Four crucible pockets on a turret are brought under an electron beam by a hand-turned shaft, geared 1:1. The operator has to feel each pocket click home, and the turret must then stay put. Design the piece on the shaft that a spring ball drops into.

The shaft is 8 thick. Taking the end face of its fixed bush as zero, it has a flat 0.5 deep from 7 to 15. The ball plunger sits in a rail whose face is 1 mm behind that zero. Its axis is parallel to the shaft, 16 from it, on the side of the flat when a pocket is in place. The ball is 5 across, pressed with 20 N.

Turning the knob should take less than 1 N m. Pocket centres lie 36 from the turret's axis and must land within 1 mm. The place is dry, inside the cabinet. 25 a year are needed.

Four stops at 90° call for a disc with four holes, on a hub that locks to the shaft. It is all round work with a few drilled holes, so it is turned from 303, which cuts more freely than 304 and needs no coating here.

The holes are 4 across, on a radius of 16. A 5 mm ball sinks 1 mm into them and rests on the rim, so it has no play. To lift it out takes 20 × 4/3 × 0.016 = 0.43 N m before friction: a clear click, yet under the 1 N m limit. A hole that is 0.1 out of place moves a pocket by 0.1 × 36 / 16 = 0.23 mm.

The disc is 44 across and 5 thick, which leaves 4 of metal outside the holes. It runs against the bush's end, 1 clear of the rail. The hub, 18 across and 12 long, gives an M4 set screw 5 mm of thread, over the middle of the shaft's flat. One hole lies in line with that screw, so the flat sets the disc in step with the pockets.

The part in build123d (millimetres):

```python
"""Detent disc."""

from math import cos, hypot, radians, sin
from build123d import *

DETENT_R = 16
X, Y, Z = Vector(1, 0, 0), Vector(0, 1, 0), Vector(0, 0, 1)


def polar(r, angle):
    return r * cos(radians(angle)), r * sin(radians(angle))


def circle_of(d, count, start=0):
    return [polar(d / 2, start + k * 360 / count) for k in range(count)]


CUT = Mode.SUBTRACT
SKETCH_PLANES = {"x": (Plane.YZ, X), "y": (Plane.XZ, Y), "z": (Plane.XY, Z)}


def outline(points, plane=Plane.XY):
    """A sketch through (u, v) corners; a third number rounds that corner."""
    with BuildSketch(plane) as sketch:
        Polygon(*[p[:2] for p in points], align=None)
        for radius in sorted({p[2] for p in points if len(p) == 3}):
            fillet([corner for corner in sketch.vertices() if any(p[2:] == (radius,) and hypot(corner.X - p[0], corner.Y - p[1]) < 1e-4 for p in points)], radius)
    return sketch.sketch


def sketch_plane(axis, at):
    plane, way = SKETCH_PLANES[axis]
    return Plane(way * at, x_dir=plane.x_dir, z_dir=plane.z_dir)


def boss(d, start, end, at=((0, 0),), axis="z", mode=Mode.ADD):
    with BuildSketch(sketch_plane(axis, start)) as sketch:
        with Locations(*at):
            Circle(d / 2)
    extrude(sketch.sketch, end - start, dir=SKETCH_PLANES[axis][1], mode=mode)


def holes(d, start, end, at=((0, 0),), axis="z"):
    boss(d, start, end, at, axis, CUT)


def turned(points, mode=Mode.ADD):
    """Revolves an outline of (r, z) corners about z."""
    revolve(outline(points, Plane.XZ), Axis.Z, mode=mode)


SHAFT_D = 8
DETENT_HOLE_D = 4

with BuildPart() as part:
    turned([(SHAFT_D / 2, 0), (22, 0), (22, 5), (9, 5), (9, 17), (SHAFT_D / 2, 17)])
    holes(DETENT_HOLE_D, 0, 5, circle_of(2 * DETENT_R, 4))
    holes(4, 0, 9, [(0, 11)], "x")

result = part.part
```
